- Carries a sample plate on the end of a shaft in an ultra-high-vacuum chamber, while metal is evaporated onto it.
- Datum: the shaft's tip. The plate's coated face belongs 14.3 mm beyond it, adjustable by 4 either way.
- The shaft is 7.94 across, with a flat 18 long, 3.2 from its axis.
- The plate is 18 wide, 15 long and 1 thick, centred on the axis. A tab 6 x 6 at one end is gripped by pincers, which slide the plate in lengthwise.
- A spring clip holds the plate's side edges. It is fixed by two M2 screws 10 apart, 3 beyond the end opposite the tab.
- The whole stage passes a 34.9 bore.
- Loads: 0.05 kg, 0.3 N m; baked at 200 °C.
- 25 a year.

Pincers have to find the slot through an open port, so the slot must lead the plate in. It is 18.2 wide and 1.2 deep. Its walls flare at 30° beyond the plate's length, and the disc's rim has a 2 mm chamfer. Round reliefs of 3 mm clear the plate's square corners.

A notch 12 wide leaves 3 mm each side of the tab for the pincers. It is 6.5 deep, so it passes right through the 6 mm disc.

The disc is 32 across, which clears the 34.9 bore by 1.4 a side. Its 18 mm hub has an 8 mm bore that runs 4 past the shaft's normal tip, so the stage can be set 4 either way. One M4 set screw presses on the flat, and the flat also vents the bore.

It is turned from 316L, which stays clean in vacuum and bears the bake. Slot, notch and clip threads are then cut in one set-up.

The part in build123d (millimetres):

```python
"""Sample stage. Flared walls and the rim's chamfer lead the plate in; a notch leaves its tab free for a pincer.
z = 0 is the shaft's normal tip, and z runs back along the shaft, so the plate lies at negative z."""

from math import radians, tan
from build123d import *

EDGE = 0.5
CAP_M2 = (2, 3.8, 2, 1.5)
SET_M4 = (4, 2)
SHAFT_BORE = 8
HEAD_D, HUB_D, HUB_L = 32, 18, 12
HUB_SETTING = 4
STAGE_FACE, STAGE_T = -14.5, 6
SLOT_W, SLOT_DEEP, SLOT_RELIEF, SLOT_FLARE, STAGE_LEAD = 18.2, 1.2, 3, 30, 2  # flag slot
NOTCH_W, NOTCH_DEEP, NOTCH_ROOT = 12, 6.5, 3.2
FLAG_L = 15
CLIP_X = -10.5
CLIP_SCREW_Y = 5
CLIP_SCREWS = [(CLIP_X, -CLIP_SCREW_Y), (CLIP_X, CLIP_SCREW_Y)]
UP = (Align.CENTER, Align.CENTER, Align.MIN)


def spin(angle):
    return Rot(0, 0, angle)


def radial(angle, r, z=0):
    """A place at radius r whose z points away from the axis."""
    return spin(angle) * Pos(r, 0, z) * Rot(0, 90, 0)


def profile(*corners):
    """Half section of a turned piece, from (diameter, z) corners."""
    with BuildSketch(Plane.XZ) as section:
        Polygon(*[(d / 2, z) for d, z in corners], align=None)
    return section.sketch


def rims(part, d, z=None):
    """The circular edges of that diameter, at that height if one is given."""
    return [e for e in part.edges().filter_by(GeomType.CIRCLE) if abs(2 * e.radius - d) < 1e-4 and (z is None or abs(e.arc_center.Z - z) < 1e-4)]


def shaft_head(d, face, thick):
    """A disc with a hub that a set screw holds on the shaft's flat. Its bore runs on past the shaft's tip, so that it can be set either way along the shaft."""
    with BuildPart() as part:
        revolve(profile((0, face), (d, face), (d, face + thick), (HUB_D, face + thick), (HUB_D, HUB_L), (SHAFT_BORE, HUB_L), (SHAFT_BORE, -HUB_SETTING), (0, -HUB_SETTING)))
        chamfer(rims(part, HUB_D, HUB_L) + rims(part, SHAFT_BORE, HUB_L), EDGE)
        with Locations(radial(0, 0, HUB_L / 2)):
            Cylinder(SET_M4[0] / 2, HUB_D, align=UP, mode=Mode.SUBTRACT)
    return part.part


mouth, flare = FLAG_L / 2, (HEAD_D - FLAG_L) / 2 * tan(radians(SLOT_FLARE))
wall = [(-mouth, -SLOT_W / 2), (mouth, -SLOT_W / 2), (HEAD_D / 2, -SLOT_W / 2 - flare)]
with BuildPart() as part:
    add(shaft_head(HEAD_D, STAGE_FACE, STAGE_T))
    chamfer(rims(part, HEAD_D, STAGE_FACE), STAGE_LEAD)
    with BuildSketch(Plane.XY.offset(STAGE_FACE)):
        Polygon(*wall, *[(x, -y) for x, y in wall[::-1]], align=None)
        with Locations((-mouth, 0)):
            with GridLocations(0, SLOT_W, 1, 2):
                Circle(SLOT_RELIEF / 2)
    extrude(amount=SLOT_DEEP, mode=Mode.SUBTRACT)
    with BuildSketch(Plane.XY.offset(STAGE_FACE)):
        with Locations((mouth, 0)):
            RectangleRounded(HEAD_D, NOTCH_W, NOTCH_ROOT, align=(Align.MIN, Align.CENTER))
    extrude(amount=NOTCH_DEEP, mode=Mode.SUBTRACT)
    with Locations(*[Pos(x, y, STAGE_FACE) for x, y in CLIP_SCREWS]):
        Cylinder(CAP_M2[0] / 2, STAGE_T, align=UP, mode=Mode.SUBTRACT)

result = part.part
```
